- The left side wall of a model excavator's boom, a box 32 mm wide. Datum: the foot pin; x toward the stick's pin at (468, 0), y toward the boom's back.
- It is screwed to three blocks, 27 mm wide in all, with M2.5 threads: foot (18, 10), (-9.5, -1); knee (166, 64), (150, 95), (272, 85), (259, 55); nose (387.5, 29.5), (382.4, 20.7). The nose block takes over at a line from (385, 11) to (398, 35).
- The 8 mm foot pin runs in bushes in the foot block. A 12 mm cross shaft, pressed into the knee block at (200.5, 91), takes both lift cylinders.
- A lamp and a small plate each need an M2 thread, at (215.5, 102.4) and (216, 86.5).
- Worst load: 105 N at the tool's pin, 491 mm beyond the cross shaft.
- Outdoors; 150 a year.

With a 27 mm core in a 32 mm box, each wall is 2.5 mm. Stainless 304, laser-cut, gives the whole curved outline in one flat cut, and the M2.5 screws draw it onto the blocks without welding heat.

The thickness follows from the screws, not from bending. A countersink for M2.5 is 1.45 mm deep and leaves 1 mm of metal under the head. Bending is greatest at the cross shaft: 105 × 0.491 = 52 N m on two walls. The wall is 55 mm deep there, less the hole, which gives about 2,490 mm³ for the pair, or 21 MPa.

Pins do not bear on the plate. The foot hole is 8.5 mm and the shaft hole 12.2 mm, so the pins' fits lie in the reamed bores of the blocks alone. Their spacing does not: the three blocks are separate, and the screw holes in the walls hold them apart. A hole that is 0.1 mm out shifts the foot pin or the cross shaft by no more than about as much. The nose's two screws are only 10.2 mm apart, though, and the stick's pin lies about 87 mm from them, so there it can grow to 0.1 × 87 / 10.2 = 0.9 mm. That is still little on 468 mm, but two unlike walls would set the pins askew, the stick's pin most of all. So both walls are cut in one run, with the same outline and holes.

The outline rounds the foot with 14 mm, bends over the knee in a 100 mm curve and ends straight on the nose block's line.

CAD program (CadQuery, mm):

```python
"""Left boom plate."""

import math
import cadquery as cq


def polar(r, angle, centre=(0, 0)):
    return (centre[0] + r * math.cos(math.radians(angle)), centre[1] + r * math.sin(math.radians(angle)))


def heading(a, b):
    return math.degrees(math.atan2(b[1] - a[1], b[0] - a[0]))


CLEAR = {1.6: 1.8, 2: 2.3, 2.5: 2.8, 3: 3.4, 4: 4.5, 5: 5.5}
SUNK_HEAD = 2.24  # ISO 10642: head diameter in thread diameters
FOOT_PIN_D = 8
SIDE_T = 2.5
BOOM_SHAPE = [(0, 0, 14), (196.4, -12.9, -75), (385, 11, 0), (398, 35, 0), (197, 17.2, 100)]  # foot, belly, seam, seam, back
TRUNNION = (200.5, 91)
TRUNNION_D = 12
BOOM_SCREWS = [(18, 10), (-9.5, -1), (166, 64), (150, 95), (272, 85), (259, 55), (387.5, 29.5), (382.4, 20.7)]
WORK_LAMP = (225, 98)
WORK_LAMP_AIM = -25
WORK_LAMP_SCREW = -10.5
LOCK_PLATE_AT = (216, 86.5)


def tangent_normals(circles):
    return [heading(a, b) - math.degrees(math.acos((a[2] - b[2]) / math.dist(a[:2], b[:2]))) for a, b in zip(circles, [*circles[1:], circles[0]])]


def around(*circles):
    """The outline of a string laid anticlockwise round circles (x, y, radius); a negative radius is a hollow, 0 a corner."""
    normals = tangent_normals(circles)
    wire = cq.Workplane("XY").moveTo(*polar(circles[0][2], normals[-1], circles[0]))
    for k, c in enumerate(circles):
        start, end, after = normals[k - 1], normals[k], circles[(k + 1) % len(circles)]
        if c[2]:
            turn = (end - start) % 360 if c[2] > 0 else -((start - end) % 360)
            wire = wire.threePointArc(polar(c[2], start + turn / 2, c), polar(c[2], end, c))
        if k < len(circles) - 1:
            wire = wire.lineTo(*polar(after[2], end, after))
    return wire.close()


def girder_side(face, screws, side, *holes):
    """A side plate; side is 1 for the right one."""
    head = round(SUNK_HEAD * 2.5 + 0.1, 1)
    plate = (
        face.extrude(SIDE_T)
        .faces(">Z").workplane(origin=(0, 0, 0))
        .pushPoints(screws)
        .cskHole(CLEAR[2.5], head, 90)
    )
    for points, d in holes:
        plate = plate.pushPoints(points).hole(d)
    return plate if side > 0 else plate.mirror("XY")


side = -1

result = girder_side(
    around(*BOOM_SHAPE),
    BOOM_SCREWS,
    side,
    ([(0, 0)], FOOT_PIN_D + 0.5),
    ([TRUNNION], TRUNNION_D + 0.2),
    ([polar(WORK_LAMP_SCREW, WORK_LAMP_AIM, WORK_LAMP), LOCK_PLATE_AT], 2),
)
```
